The starboard aileron steers a 1.3 m aeroplane in roll. Measure in mm along the hinge line from its inner end, and aft from that line.

- Wing: its fixed face is 0.3 ahead of the hinge line. The opening runs from −0.8 to 325.5.
- Outline to match: 10.4 thick at the hinge and 33.2 deep at the inner end; 9.8 and 27.8 at the outer end; trailing edge 3.1, rising to 1.6 above the middle at the outer end.
- Hinge points: three, at 45, 170 and 300, each with a stem 2.4 in diameter and 11 long.
- Drive fitting: fills the first 22; two pegs, 2 in diameter and 8 long, enter at 5.5 and 12 aft.
- Travel: 20° each way without touching the wing.
- Torque: 0.06 N m steady.
- Low mass; 3,000 a year.

The outline is given, so the choices left are the nose, the inside and the material. I steam-mould it in the same bead foam as a wing would use. At 150 g a litre the solid piece weighs about 9 g, so hollowing it would save little.

The nose is bevelled by 20° above and below, from a flat 1 mm high that stands 0.3 mm behind the hinge line. At full travel the bevel lies parallel to the wing's face with 0.4 mm to spare. A square nose would strike the wing after about 7°.

The holes for the hinge stems are 2.5 mm in diameter and reach 11.5 mm aft of the hinge line. Those for the drive fitting's pegs are 2.1 mm and 9 mm deep. Both leave room for glue at the end. They run in two directions, so they are drilled after moulding.

The model, in CadQuery:

```python
"""Aileron right. The origin is the hinge line's inner end; outboard is -x, aft is +y and up is +z."""

import math
import cadquery as cq

EDGE = 3.1  # trailing edges, as thin as bead foam fills
WING = {  # x: leading edge y, trailing edge y; their heights; camber
    248: (5, 187, 2, 0, 6.5), 572: (22, 161, 4, 5, 4.5)}
AILERON_IN, AILERON_OUT = (248, 154), (572, 133)  # the hinge line's ends
THROW = 20
HINGE_GAP, CAP_LENGTH = 0.3, 22
HINGES = (45, 170, 300)  # along the hinge line
HINGE_LENGTH = 11
HINGE_HOLE = 2.5
PEG_LENGTH = 8
PEG_HOLE = 2.1
PEGS = (5.5, 12)


def mean_line(x, y):
    front, back, z_front, z_back, camber = WING[x]
    s = (y - front) / (back - front)
    rise = camber * (1 - ((s - 0.4) / (0.4 if s < 0.4 else 0.6)) ** 2)
    return cq.Vector(x, y, z_front + (z_back - z_front) * s + rise)


SPAN = (mean_line(*AILERON_OUT) - mean_line(*AILERON_IN)).Length
SURFACE = ((5.2, 33.2, 0), (4.9, 27.8, 1.6))  # at the inner and the outer end: half thickness, chord, height of the trailing edge


def surface_sizes(x):
    return [a + (b - a) * x / SPAN for a, b in zip(*SURFACE)]


def surface_section(x):
    """A wedge whose nose is bevelled for the throw."""
    half, chord, lift = surface_sizes(x)
    shoulder = HINGE_GAP + (half - 0.5) * math.tan(math.radians(THROW))
    return [
        (HINGE_GAP, 0.5), (shoulder, half), (chord, lift + EDGE / 2),
        (chord, lift - EDGE / 2), (shoulder, -half), (HINGE_GAP, -0.5)]


def drilled(d, depth):
    """The hole that a twist drill leaves along +y, from 1 ahead of the place where it starts."""
    return (
        cq.Workplane("XY")
        .polyline([(0, -1), (d / 2, -1), (d / 2, depth), (0, depth + 0.3 * d)])
        .close()
        .revolve(360, (0, 0), (0, 1))
    )


foam = (
    cq.Workplane("YZ", origin=(CAP_LENGTH, 0, 0))
    .polyline(surface_section(CAP_LENGTH))
    .close()
    .workplane(offset=SPAN - CAP_LENGTH)
    .polyline(surface_section(SPAN))
    .close()
    .loft(ruled=True)
)

hinge_hole = drilled(HINGE_HOLE, HINGE_LENGTH + 0.5)
for x in HINGES:
    foam = foam.cut(hinge_hole.translate((x, 0, 0)))

peg_hole = drilled(PEG_HOLE, PEG_LENGTH + 1).rotate((0, 0, 0), (0, 0, 1), -90)
for y in PEGS:
    foam = foam.cut(peg_hole.translate((CAP_LENGTH, y, 0)))

result = foam.mirror("YZ")
```
